- The inner wall of a pellet hopper. It carries two gearmotors on its front side and keeps the feed out of their pocket.
- Datum: hopper centreline, sill level, and the wall's feed side.
- Hopper sides: 329 from the centreline up to 254, then flaring to 379 at 355. Their foot corners have a 25 radius.
- Hopper front plate: 89 ahead. The feed pushes it outward, and it needs a stay.
- Hopper liner: the V floor under the feed, welded to the wall's feed side. Its bottom is a trough of 35 radius round the feed motor's axis, 22 up at its lowest; from the trough it rises at 35 degrees to 243 up at the sides.
- Feed motor: axis 57 up, boss 32, four M5 threads on a 44 circle, 12 N·m peak.
- Mixer motor: axis 205 up, boss 26, four 5.5 through holes on a 44 square, 36 N·m peak. Its gearbox is 72 square and 52 deep; its screws come from the front.
- Pellets slide on painted sheet from about 30 degrees.
- Damp feed on one side, dry pocket on the other. 200 a year.

Wall and roof can be one sheet with a single bend, so no weld runs along the knee where feed would leak into the motors. I use 3 mm 5052, laser cut and folded, because it welds to the hopper and has to hold the mixer's torque: 36 N·m on four screws at 31 mm radius is about 290 N each.

The bend lies 254 up, where the hopper's sides begin to flare and just above the mixer's gearbox, which ends at 241. From there the roof rises 61 over 87 mm to the front plate. That is 35 degrees, enough for pellets to slide off. Welded along its edge, it also stays the front plate.

The feed motor has threads, so it gets plain 5.5 holes. The mixer's screws come through its gearbox, so the sheet has 6.4 holes for M5 clinch nuts. The lower corners are cut back by 25 to clear the sides' radius. The cut is straight and leaves about 7 open there, but that lies under the liner, where no feed comes.

The model, in FreeCAD:

```python
"""Hopper bulkhead. Carries both feed motors and roofs their pocket. The roof is welded tight to the front plate, and stays it against the feed.
x to port, y aft, z up. The brief's datum lies at x = 0, y = 150, z = 510."""

import math
import FreeCAD as App
import Part
from FreeCAD import Vector

UP = Vector(0, 0, 1)
AFT = Vector(0, 1, 0)
FORE = Vector(0, -1, 0)
HANDS = (1, -1)  # port, starboard
PLATE = 3
HOPPER_FRONT = 61
HOPPER_X = 379
WAIST_X = 329
FOOT = 510
WAIST = 764
BAND = 865
FOOT_RADIUS = 25
BULKHEAD, POCKET_ROOF = 150, 825  # dry pocket for the feed motors
FEED_Z = 567
FEED_MOTOR_PCD = 44
FEED_MOTOR_BOSS = 32
MIXER_Z = 715
MIXER_MOTOR_BOLTS = 44
MIXER_MOTOR_PILOT = 26


def grid(centre, width, length):
    return [centre + Vector(i * width / 2, 0, j * length / 2) for i in HANDS for j in HANDS]


def circle_of(centre, count, diameter, start=0):
    angles = [math.radians(start + 360 * k / count) for k in range(count)]
    return [centre + Vector(math.sin(a), 0, math.cos(a)) * (diameter / 2) for a in angles]


FEED_AXIS, MIXER_AXIS = Vector(0, BULKHEAD, FEED_Z), Vector(0, BULKHEAD, MIXER_Z)
FEED_MOTOR_FIXINGS = circle_of(FEED_AXIS, 4, FEED_MOTOR_PCD, 45)
MIXER_MOTOR_FIXINGS = grid(MIXER_AXIS, MIXER_MOTOR_BOLTS, MIXER_MOTOR_BOLTS)
CLEARANCE = {3: 3.4, 4: 4.5, 5: 5.5, 6: 6.6, 8: 9}
CLINCH_HOLE = {3: 4.2, 4: 5.4, 5: 6.4, 6: 8.75}


def holes(places, diameter):
    """Cutters for holes through a sheet that lies at the places."""
    return [Part.makeCylinder(diameter / 2, 14, place - AFT * 7, AFT) for place in places]


def across(points):
    """An outline that is symmetric about the centre plane, from its port half."""
    return [*points, *[Vector(-p.x, p.y, p.z) for p in reversed(points)]]


def face(points):
    return Part.Face(Part.makePolygon([*points, points[0]]))


x = WAIST_X - 0.2
knee = Vector(x - 1.2, BULKHEAD, WAIST)
hip = Vector(x, BULKHEAD, WAIST - 10)
rim = Vector(x - 1.2 + (HOPPER_X - WAIST_X) * (POCKET_ROOF - WAIST) / (BAND - WAIST), HOPPER_FRONT + 1.8, POCKET_ROOF)

# the bend between wall and roof, with an inside radius of one thickness
rise, run = rim.z - knee.z, knee.y - rim.y
angle = math.degrees(math.atan2(run, rise))
arm = 2 * PLATE
setback = arm * math.tan(math.radians(angle / 2))
wall_end = knee + (hip - knee) * (setback / (knee.z - hip.z))
roof_end = knee + (rim - knee) * (setback / math.hypot(rise, run))
roof_normal = App.Rotation(Vector(1, 0, 0), angle).multVec(FORE)

wall = face(across([wall_end, hip, Vector(x, BULKHEAD, FOOT + FOOT_RADIUS), Vector(x - FOOT_RADIUS, BULKHEAD, FOOT)])).extrude(FORE * PLATE)
roof = face(across([roof_end, rim])).extrude(roof_normal * PLATE)
bend = face(across([wall_end, wall_end + FORE * PLATE])).revolve(wall_end + FORE * arm, Vector(1, 0, 0), angle)

bulkhead = wall.multiFuse([bend, roof]).removeSplitter()
bulkhead = bulkhead.cut([
    *holes([FEED_AXIS], FEED_MOTOR_BOSS + 0.3),
    *holes([MIXER_AXIS], MIXER_MOTOR_PILOT + 0.3),
    *holes(FEED_MOTOR_FIXINGS, CLEARANCE[5]),
    *holes(MIXER_MOTOR_FIXINGS, CLINCH_HOLE[5]),
])

result = bulkhead
Part.show(result)
```
